Two uprights of a folding chair stand with their inner faces 333.4 mm apart, and the same cross board ties them at the top, as back rail, and near the floor, as front stretcher. Measured from the board's middle on the uprights' centreline, each upright offers a 7 mm wood screw reaching 38 mm into the board at 16 mm to one side, and an 8 mm glued dowel reaching 23 mm in at 16 mm to the other. The board must stand 450 N pushed rearward at mid-length and an estimated 36 Nm of racking at each end, in heated rooms; as the chair folds, the seat's front edge swings past 49 mm from the back rail's middle and the legs' toes come within 60 mm of the front stretcher's, and 40,000 are needed a year.

At 40,000 a year a moulded section pays: one profile, sawn square to 333.4 mm, with both ends bored in a jig. I make it pine, 66 x 20 mm with 6 mm corner radii, which keeps 16 mm clear of the swinging seat and 27 mm clear of the folded legs.

Pushed at mid-length, it bends by 450 × 333.4/4 = 37.5 Nm, about 9 MPa on the flat, well under the 24 MPa of structural pine.

The width is there for the racking. The joint pries about the board's edge, and the farther fixing is 33 + 16 = 49 mm from it whichever way the frame leans. That makes 36,000/49 = 735 N of pull. I expect a glued dowel or a screw to hold more, but this needs a pull test.

The 5 mm pilot is 40 mm deep and the dowel hole 24 mm, so neither fixing bottoms before the joint closes. Both ends are bored alike, so the board fits either place.

CAD program (FreeCAD, mm):

```python
"""Outer board. Serves as the back rail and as the front stretcher."""

import FreeCAD as App
import Part
from FreeCAD import Vector

BAR_T = 22
BOARD_W, BOARD_T, BOARD_R = 66, 20, 6  # back rail and stretchers
SEAT_W = 330
WASHER_T = 1
DISC_FITTED = 0.7
DOWEL_D = 8
PILOT = 5
PILOT_DEPTH = 40  # in the boards' ends
FIX = 16  # screw and dowel lie this far each side of a board's middle
DOWEL_DEPTH = 24
BOARD_HOLES = (FIX, PILOT, PILOT_DEPTH), (-FIX, DOWEL_D, DOWEL_DEPTH)
GAP = WASHER_T + DISC_FITTED  # between the bars at a pivot
RAIL_Y = (SEAT_W - BAR_T) / 2
UPRIGHT_Y = RAIL_Y + BAR_T + GAP
OUTER_BOARD_L = 2 * UPRIGHT_Y - BAR_T
length = OUTER_BOARD_L

board = Part.makeBox(
    BOARD_W, length, BOARD_T, Vector(-BOARD_W / 2, -length / 2, -BOARD_T / 2)
)
long_edges = [e for e in board.Edges if abs(e.tangentAt(e.FirstParameter).y) > 0.99]
board = board.makeFillet(BOARD_R, long_edges)
for end in -1, 1:
    for x, d, depth in BOARD_HOLES:
        hole = Part.makeCylinder(
            d / 2, depth, Vector(x, end * length / 2, 0), Vector(0, -end, 0)
        )
        board = board.cut(hole)

result = board
Part.show(result)
```
